- Carries an underwater camera and its lamp arm on the output of a tilt actuator.
- Datum: the tilt axis, at the actuator's middle. The output flange, 40 in diameter, lies 40 to the right, with two M5 threads 13 above and below the axis.
- The actuator's body is 60 in diameter and ends 37 to the right. Nothing may touch it.
- The lamp arm's rear face is flat and lies 43 ahead of the axis. Two M4 screws, 14 above and below axis height at mid-width, pass through bracket and arm into the camera.
- The lamps' middles lie 177 to each side of the datum, 54 below the axis and 64 ahead of it.
- Camera, arm and lamps weigh about 0.5 kg. If a lamp snags, the actuator stalls at 30 N m.
- Sea water; four a year.

One folded strip joins the two faces, which stand at right angles. I cut it from 8 mm 5052, 70 wide, and fold it once. This alloy takes the 12 mm inside radius cold.

The side leg lies flat on the output flange and the front leg runs across ahead of the actuator. The front leg's inner face is 35 from the axis, 5 mm clear of the body. The bend starts 3 mm beyond the flange's edge, so the flange seats on flat metal, and it clears the corner of the actuator's body by at least 0.6 mm.

A snagged lamp lies 84 from the axis, so it is held with 30,000 / 84 = 357 N: 230 N fore and aft, and 272 N up or down. The left lamp is 177 + 44 = 221 across from the middle of the side leg's thickness, so it bends that leg with 51 N m and twists it with 60 N m. That makes 6 × 51,000 / (70 × 8²) = 68 MPa of bending and 3.2 × 60,000 / (70 × 8²) = 43 MPa of shear, together √(68² + 3 × 43²) = 101 MPa. 5052-H32 may yield at 160 MPa. A strip 44 wide would cover the flange, but it would reach 163 MPa and could bend when a lamp snags. The camera's own weight is negligible beside that.

Each leg has one pair of clearance holes, 5.5 for M5 and 4.5 for M4.

The part in build123d (millimetres):

```python
"""Tilt bracket."""

import math
from typing import NamedTuple
from build123d import *

LEFT = (-1, 0, 0)
AFT = (0, 1, 0)


class Folding(NamedTuple):
    """Folded sheet: the corners of its middle line in a plane, its thickness and its inside radius."""
    plane: Plane
    corners: list
    t: float
    radius: float


class Drilling(NamedTuple):
    """A hole from its mouth; with a pitch it is tapped to its depth, and a reamed one is H7."""
    at: tuple
    along: tuple
    d: float
    depth: float
    pitch: float = 0
    blind: bool = False
    sink: float = 0
    reamed: bool = False


CLEAR = {3: 3.2, 4: 4.5, 5: 5.5, 6: 6.6, 8: 9, 10: 11, 12: 13.5, 16: 17.5, 20: 22}
RUN_OUT = 3  # pitches drilled beyond a blind thread


def on_circle(diameter, count, first=0):
    turns = [math.radians(first + 360 * k / count) for k in range(count)]
    return [(diameter / 2 * math.cos(a), diameter / 2 * math.sin(a)) for a in turns]


TILT_HALF = 40
HEAD_T = 8
HEAD_BEND = 12
TILT_FLANGE_SCREWS = on_circle(26, 2, 90)
CAMERA_BACK = 51
CAMERA_SCREWS = on_circle(28, 2, 90)
TILT_BRACKET_W = 70  # a snagged lamp bends and twists the side leg
TILT_BRACKET = Folding(Plane.XY, [(-22, 1.5 * HEAD_T - CAMERA_BACK), (TILT_HALF + HEAD_T / 2, 1.5 * HEAD_T - CAMERA_BACK), (TILT_HALF + HEAD_T / 2, 18)], HEAD_T, HEAD_BEND)
TILT_BRACKET_HOLES = [*(Drilling((TILT_HALF + HEAD_T, y, z), LEFT, CLEAR[5], HEAD_T) for y, z in TILT_FLANGE_SCREWS),
                      *(Drilling((x, HEAD_T - CAMERA_BACK, z), AFT, CLEAR[4], HEAD_T) for x, z in CAMERA_SCREWS)]


def fold_section(folding):
    with BuildSketch(folding.plane) as section:
        with BuildLine():
            FilletPolyline(*folding.corners, radius=folding.radius + folding.t / 2)
        trace(line_width=folding.t)
    return section.sketch


def tap_drill(hole):
    return round(hole.d - hole.pitch + 0.001, 1)


def hole_shape(hole):
    r, core, point = hole.d / 2, tap_drill(hole) / 2, hole.depth + RUN_OUT * hole.pitch
    mouth = [(hole.sink / 2, 0), (r, hole.sink / 2 - r)] if hole.sink else [(r, 0)]
    bottom = [(core, hole.depth), (core, point), (0, point + core / math.tan(math.radians(59)))] if hole.pitch and hole.blind else [(0, hole.depth)]
    with BuildPart() as shape:
        with BuildSketch(Plane.XZ):
            Polygon((0, 0), *mouth, (r, hole.depth), *bottom, align=None)
        revolve(axis=Axis.Z)
    return Plane(hole.at, z_dir=hole.along) * shape.part


def drill(holes):
    if holes:
        add([hole_shape(hole) for hole in holes], mode=Mode.SUBTRACT)


with BuildPart() as piece:
    extrude(fold_section(TILT_BRACKET), TILT_BRACKET_W / 2, both=True)
    drill(TILT_BRACKET_HOLES)

result = piece.part
```
